- On a plate carrier, this lever pushes the microplate's front left corner towards the nest's right and rear walls. At the loading place a stop holds it open.
- Datum: the pivot's axis at the carrier's top face. The pivot is a 4 mm shoulder, 5 mm long.
- The pushed plate's sides lie 8.5 mm right and 3.9 mm in front; its corner radius is 3.18 mm. A loose plate may lie 0.7 mm further left and forward.
- The nest floor is 3.5 mm down. Plate flanges may be only 2.41 mm high. A corner pocket gives access to the floor.
- The stop's face is 23 mm left, from 10.5 to 30.5 mm behind, its top 5 mm down. The carrier is notched there.
- A spring pulls forwards at 14.5 mm left, 3 mm behind, 6.5 mm down.
- Swing 25 degrees; forces under 10 N.
- 70% ethanol. 500 a year.

The lever works at three heights: over the carrier, down in the nest and down at the stop. It is therefore a 4.6 mm plate with two parts reaching below it.

The plate alone would pass 3.7 mm above the nest floor and miss a 2.41 mm flange. A toe under the nose reaches to 0.5 mm above the floor and overlaps that flange by 1.9 mm. The tail reaches 8.8 mm below the carrier's top, so it meets the stop over 3.8 mm of height.

The nose's edge is slanted. When it holds the plate it pushes at about 48 degrees, so both walls get a share. Held open, it stands 1.3 mm clear of even a loosely laid plate.

Acetal turns on the steel shoulder without grease and does not scratch the plates. The bore is 4.1 mm, with 0.4 mm of play in height. A tapped M2 hole takes the spring's post. At 500 a year it is milled, which needs no mould.

CAD program (OpenSCAD, mm):

```openscad
// Centring lever, held open. The origin lies on the pivot's axis at the lever's underside,
// LEVER_GAP above the carrier's top face.

$fn = 96;
eps = 0.01;

NEST_DEPTH = 3.5;
LEVER_T = 4.6;
LEVER_GAP = 0.2;
TAIL_Z = -9;
TAIL_Y = 15;
NOSE = [[12.5, -12.5], [6, -2]];
TOE = [8.5, -6];
TOE_R = 3.6;
TOE_Z = 0.5 - NEST_DEPTH - LEVER_GAP;  // the nose reaches down to the 2.41 flange of an SBS plate
LEVER_OUTLINE = concat(NOSE, [
    [1.5, 5.5], [-7, 5], [-15, 28], [-23, 28], [-23, 24],
    [-17, 0], [-11, -6.5], [-5, -9.5], [8, -16.5]
]);
LEVER_R = 2.2;
LEVER_POST = [-14.5, 3];
PIVOT_D = 4.1;
POST_D = 2;  // tapped M2

module outline() {
    // outer corners, then inner ones
    offset(r = LEVER_R) offset(delta = -LEVER_R)
        offset(r = -LEVER_R) offset(delta = LEVER_R)
            polygon(LEVER_OUTLINE);
}

module tail() {
    translate([0, 0, TAIL_Z])
        linear_extrude(-TAIL_Z)
            intersection() {
                outline();
                translate([-50, TAIL_Y]) square([100, 50]);
            }
}

module toe() {
    translate([0, 0, TOE_Z])
        linear_extrude(-TOE_Z)
            intersection() {
                outline();
                translate(TOE) circle(TOE_R);
            }
}

module through_hole(place, d) {
    translate([place[0], place[1], -eps])
        cylinder(d = d, h = LEVER_T + 2 * eps);
}

module lever() {
    difference() {
        union() {
            linear_extrude(LEVER_T) outline();
            tail();
            toe();
        }
        through_hole([0, 0], PIVOT_D);
        through_hole(LEVER_POST, POST_D);
    }
}

lever();
```
